A closed 370 W motor must shed about 123 W, estimated, through the fins on its frame. Your part sits on the rear shaft end and drives air over them. The motor runs either way, at up to 3000 rpm.

Positions count rearward from the shaft's shoulder. The seat is 12 mm across and 22 mm long, with a flat 5 mm from the axis that begins at 1 mm. A circlip groove begins at 18.2 mm.

A steel cowl surrounds the part, 138 mm inside, with its end wall at 50 mm. Air enters through a grille in that wall, within 55 mm of the axis. It has to leave past the part's rim, where the cowl turns it forward to the fins. In front, screw heads on a 126 mm circle end 0.9 mm short of the shoulder.

The air is up to 40 °C and dusty, and the motor gets hosed down. We build 50,000 motors a year, with one of these in each.

Because the motor turns both ways, the blades are straight and radial: nine of them on a disc 118 mm across. The disc makes the air leave outward, and a 10 mm gap to the cowl lets it turn forward.

I mould it in PP, which water does not harm. The rim runs at 18.5 m/s, so the stress from spinning is only about 900 × 18.5² = 0.3 MPa. Disc and blades are 2 mm thick at the root. The blades stand 26 mm above the disc and thin toward their tips, so they draw straight out of the mould. They end 16 mm short of the grille wall.

The flat in the bore drives the fan. The bore is tightest at mid-length, by 0.25 mm, and opens toward both ends for draft, where it still grips by about 0.1 mm. A cone at its mouth passes the first millimetre of shaft, which has no flat. The hub is 18 mm long and leaves 0.2 mm to the circlip groove for moulding scatter.

The part in FreeCAD (millimetres):

```python
"""Fan."""

import math

import FreeCAD as App
import Part
from FreeCAD import Vector

FAN_HUB_L = 18
FAN_BORE = 12
FAN_FLAT = 5
FAN_D = 118
FAN_WALL = 2
BLADES = 9
BLADE_TOP = 34
FAN_DISC_AT = 6
FAN_FIT = 0.25


def turned(points):
    """A body of revolution about Z from (r, z) corners."""
    corners = [Vector(r, 0, z) for r, z in points]
    section = Part.Face(Part.makePolygon(corners + corners[:1]))
    return section.revolve(Vector(0, 0, 0), Vector(0, 0, 1), 360)


def bore_section(z, grow):
    """The outline of the bore with its flat at height z, offset outwards by grow."""
    r = (FAN_BORE - FAN_FIT) / 2 + grow
    y = FAN_FLAT - FAN_FIT / 2 + grow
    x = math.sqrt(r**2 - y**2)
    arc = Part.Arc(Vector(-x, y, z), Vector(0, -r, z), Vector(x, y, z)).toShape()
    flat = Part.makeLine(Vector(x, y, z), Vector(-x, y, z))
    return Part.Wire([arc, flat])


rim, hub, dish = FAN_D / 2, FAN_BORE / 2 + 3, FAN_DISC_AT + 1

# one blade, thinner towards its top, trimmed to the outline of the fan
start = 6.5
foot, head = dish + 0.5, dish + 0.5 + BLADE_TOP
wide = FAN_WALL / 2
thin = wide - BLADE_TOP * math.tan(math.radians(0.7))
blade = Part.Face(Part.makePolygon([
    Vector(start, -wide, foot),
    Vector(start, wide, foot),
    Vector(start, thin, head),
    Vector(start, -thin, head),
    Vector(start, -wide, foot),
])).extrude(Vector(rim - 7, 0, 0))
blade = blade.common(turned([(hub - 1, dish), (rim - 1, dish), (rim - 1.6, BLADE_TOP - 4), (rim - 6, BLADE_TOP), (30, BLADE_TOP), (hub - 1, FAN_HUB_L - 4)]))
blades = [blade.rotated(Vector(0, 0, 0), Vector(0, 0, 1), i * 360 / BLADES) for i in range(BLADES)]

# hub and disc, rounded where they meet below the disc
fan = turned([(0, 0), (hub - 0.3, 0), (hub, FAN_DISC_AT), (rim, FAN_DISC_AT), (rim - 0.1, FAN_DISC_AT + FAN_WALL), (hub, FAN_DISC_AT + FAN_WALL),
              (hub - 0.3, FAN_HUB_L), (0, FAN_HUB_L)])
corner = [e for e in fan.Edges
          if isinstance(e.Curve, Part.Circle)
          and abs(e.Curve.Radius - hub) < 1e-4
          and abs(e.CenterOfMass.z - FAN_DISC_AT) < 1e-4]
fan = fan.makeFillet(1, corner)
fan = fan.multiFuse(blades).removeSplitter()

fan = fan.cut(Part.makeCone(FAN_BORE / 2 + 0.5, FAN_BORE / 2 + 0.15, 1.5))

# the bore is so tight at its waist that its drafted ends still grip by 0.1
draft = FAN_HUB_L / 2 * math.tan(math.radians(0.5))
waist = bore_section(FAN_HUB_L / 2, 0)
for end in (0, FAN_HUB_L):
    fan = fan.cut(Part.makeLoft([waist, bore_section(end, draft)], True, True))

result = fan.removeSplitter()
Part.show(result)
```
